- Joins a pneumatic cylinder to the rear of a slide's bearing block. Positions are (across, up) from the cylinder axis.
- Block: rear face 111.1 x 41.3 mm; 10-32 threads at (±25.4, ±14.29); pockets 8.75 mm wide and 5.5 mm deep for screw heads at (±14.29, ±14.29).
- Cylinder: 37 mm square head with 10-32 threads at (±14.29, ±14.29). Its 19.02 mm nose stands 12.65 mm out and must be centred on the block's 19.05 mm pilot bore.
- Two 12.7 mm shafts slide through at (±39.69, 0). The plate also keeps their 22.2 mm bushings in the block.
- Rubber bumpers, 23.8 mm across, ride on the shafts and strike the rear face with up to 624 N each.
- The cylinder pulls rearward with up to 1248 N.
- Dry indoor machine, -29 to 82 °C. 300 a year.

The plate has to centre the cylinder, carry its pull to the block and serve as an end stop. I saw it from bright mild steel flat, 38.1 x 6.35 mm. The bar gives height and thickness, so only the ends are cut, at 107.95 mm, inside the block's outline. Then it is drilled, bored and zinc plated.

The pull bends the plate between the two screw columns, 11.1 mm apart. The weakest section is through the centre bore, where 19 mm of height is left: 624 × 11.1 / (19.05 × 6.35² / 6) = 54 MPa, well below the steel's 235 MPa.

The centre bore is 19.05 mm H7, with a 0.5 mm lead-in on both faces for the nose. The shaft holes are 14.3 mm. They clear the shafts by 0.8 mm a side, yet still cover the bushings' ends and leave a ring for the bumpers. All eight screw holes are 5.2 mm, so the bore alone sets the position.

The model, in build123d:

```python
"""Adapter plate."""

from build123d import *

INCH = 25.4
EDGE = 0.3  # broken edges
LEAD = 0.5  # lead-in at seats and bores
CLEAR_10 = 5.2


def pattern(u, v):
    """The corners of a centred rectangle."""
    return [(u / 2, v / 2), (-u / 2, v / 2), (-u / 2, -v / 2), (u / 2, -v / 2)]


SHAFT_PITCH = 3.125 * INCH
SHAFT_YS = (-SHAFT_PITCH / 2, SHAFT_PITCH / 2)
PILOT_D = 0.75 * INCH  # takes the cylinder's nose
TIE_PITCH = 1.125 * INCH
TIE_HOLES = pattern(TIE_PITCH, TIE_PITCH)
ADAPTER_HOLES = pattern(2 * INCH, TIE_PITCH)
PLATE_W, PLATE_H = 4.25 * INCH, 1.5 * INCH
ADAPTER_T = 0.25 * INCH
SHAFT_CLEAR_D = 14.3
DOWN = (Align.CENTER, Align.CENTER, Align.MAX)


def bored(d, depth, mouth=0.0):
    Cylinder(d / 2, depth, align=DOWN, mode=Mode.SUBTRACT)
    if mouth:
        Cone(d / 2, d / 2 + mouth, mouth, align=DOWN, mode=Mode.SUBTRACT)


def end_face(x, way):
    """A face across the travel; its sketch's u and v are the piece's y and z, u mirrored on a rear face."""
    return Plane((x, 0, 0), x_dir=(0, way, 0), z_dir=(way, 0, 0))


SHAFT_HOLES = [(y, 0) for y in SHAFT_YS]
FROM_REAR = (Align.MIN, Align.CENTER, Align.CENTER)

with BuildPart() as plate:
    Box(ADAPTER_T, PLATE_W, PLATE_H, align=FROM_REAR)
    chamfer(plate.edges().filter_by(Axis.X, reverse=True), EDGE)
    with Locations(end_face(0, -1), end_face(ADAPTER_T, 1)):
        bored(PILOT_D, ADAPTER_T, LEAD)
        with Locations(*SHAFT_HOLES):
            bored(SHAFT_CLEAR_D, ADAPTER_T)
        with Locations(*TIE_HOLES, *ADAPTER_HOLES):
            bored(CLEAR_10, ADAPTER_T)

result = plate.part
```
